- Fixed axle for an idler gear that turns at about 40 rpm in dripping oil.
- Datum: top face of the 20 mm thick plate that carries it, on the axis of a 25 mm hole. Below the plate, 44 mm is free to a gearbox.
- Bearing: double-row, 40 mm bore, 30.2 mm wide, its lower face 10 mm up. The inner ring is 52 mm across, and the sealed gap to the outer ring must stay untouched. The inner ring must be held from above too.
- Gear: its hub begins 2 mm up. A circlip with a 70 mm opening lies in it from 7.5 mm up. Above the bearing the gear's bore is 72 mm.
- Load: two tooth meshes push sideways with up to 8.7 kN together, 29 mm up.
- One per machine, 40 a year.

The axle must stand upright under 8.7 kN while held only by a 20 mm plate. It is turned from C45 bar, with the bearing seat ground.

- **Flange, 58 mm:** it sits on the plate and is pulled down by an M24 nut below. To keep its whole face, a ring of 58 by 25 mm, on the plate against tilting, it needs a clamping force of 8.7 x 29 x 8 x 58/(58² + 25²) = 29 kN, which such a nut gives at about 150 N m. It ends 1.5 mm below the gear's circlip.
- **Shank, 24.97 mm:** centres the stud in its hole. The weakest section is the 19.5 mm neck behind the thread, where that clamping force gives 29300/299 = 98 N/mm², while C45 yields at some 300.
- **Shoulder, 50 mm:** the last 4 mm under the bearing are narrower than the inner ring, so the seal and outer ring run free.
- **Seat, 39.985 mm:** ends 1 mm below the bearing's top. A washer, held by a screw in the M10 thread, therefore presses on the ring and not on the stud.

The thread reaches 26 mm below the plate, leaving 18 mm to the gearbox.

The model, in OpenSCAD:

```openscad
// Idler stud, upright; z = 0 is the bearing's lower face, 10 mm above the plate's top face.

$fn = 96;

SPRING_WASHER_B = 2.5;  // DIN 7980
SLIP = 0.03;  // off a shaft under a keyed hub or in a pilot
SEAT = 0.015;  // off the seat under a bearing's standing inner ring, g6
MOUNT_H = 53;
TUBE = 60;
BEARER_TOP = MOUNT_H + TUBE;
BED_T = 12;
BED_Z = BEARER_TOP + BED_T;
SMALL_WASHER_B = 5;
REDUCER_SIDE = 96;
DRIVE_PLATE_T = 20;
REDUCER_PLATE_T = 25;
REDUCER_FOOT = BED_Z + REDUCER_PLATE_T;
REDUCER_Z = REDUCER_FOOT + REDUCER_SIDE;
IDLER_PLATE_Z = REDUCER_Z + REDUCER_SIDE;
IDLER_BEARING_BORE = 40;
IDLER_BEARING_B = 30.2;
IDLER_Z = 372;
IDLER_STUD = 24;
IDLER_STUD_PITCH = 3;
IDLER_SHANK = 25;
STUB_SCREW_D = 10;
STUB_SCREW_PITCH = 1.5;
STUB_SCREW_LENGTH = 25;
STUB_SCREW_SEAT = IDLER_BEARING_B + SMALL_WASHER_B + SPRING_WASHER_B;  // under the head

// The profile of a stepped shaft from z = start through lands of [diameter, z at its end].
function steps(start, lands) = [
    for (i = [0 : len(lands) - 1])
        each [[lands[i][0], i == 0 ? start : lands[i - 1][1]], lands[i]]
];

// The lands of a thread that ends at z, and of the relief behind it.
function threaded(d, z, pitch) = [[d, z], [d - 1.5 * pitch, z + 2 * pitch]];

// The same outside profile with both its ends chamfered.
function led_in(profile, c = 1) =
    let (n = len(profile), a = profile[0], b = profile[n - 1])
    [
        [a[0] - 2 * c, a[1]], [a[0], a[1] + c],
        for (i = [1 : n - 2]) profile[i],
        [b[0], b[1] - c], [b[0] - 2 * c, b[1]]
    ];

module shaft(start, lands) {
    profile = [[0, start], each led_in(steps(start, lands)), [0, lands[len(lands) - 1][1]]];
    rotate_extrude()
        polygon([for (p = profile) [p[0] / 2, p[1]]]);
}

function tapped_depth(length, pitch) = length + round(3.5 * pitch + 0.4);

module tap(d, length, pitch) {
    depth = tapped_depth(length, pitch);
    translate([0, 0, -depth])
        cylinder(d = d, h = depth);
}

module stud() {
    difference() {
        translate([0, 0, -IDLER_Z])
            shaft(IDLER_PLATE_Z - 26, [
                each threaded(IDLER_STUD, IDLER_PLATE_Z, IDLER_STUD_PITCH),
                [IDLER_SHANK - SLIP, IDLER_PLATE_Z + DRIVE_PLATE_T],
                [58, IDLER_Z - 4],
                [50, IDLER_Z],
                [IDLER_BEARING_BORE - SEAT, IDLER_Z + IDLER_BEARING_B - 1]
            ]);
        translate([0, 0, STUB_SCREW_SEAT])
            tap(STUB_SCREW_D, STUB_SCREW_LENGTH, STUB_SCREW_PITCH);
    }
}

stud();
```
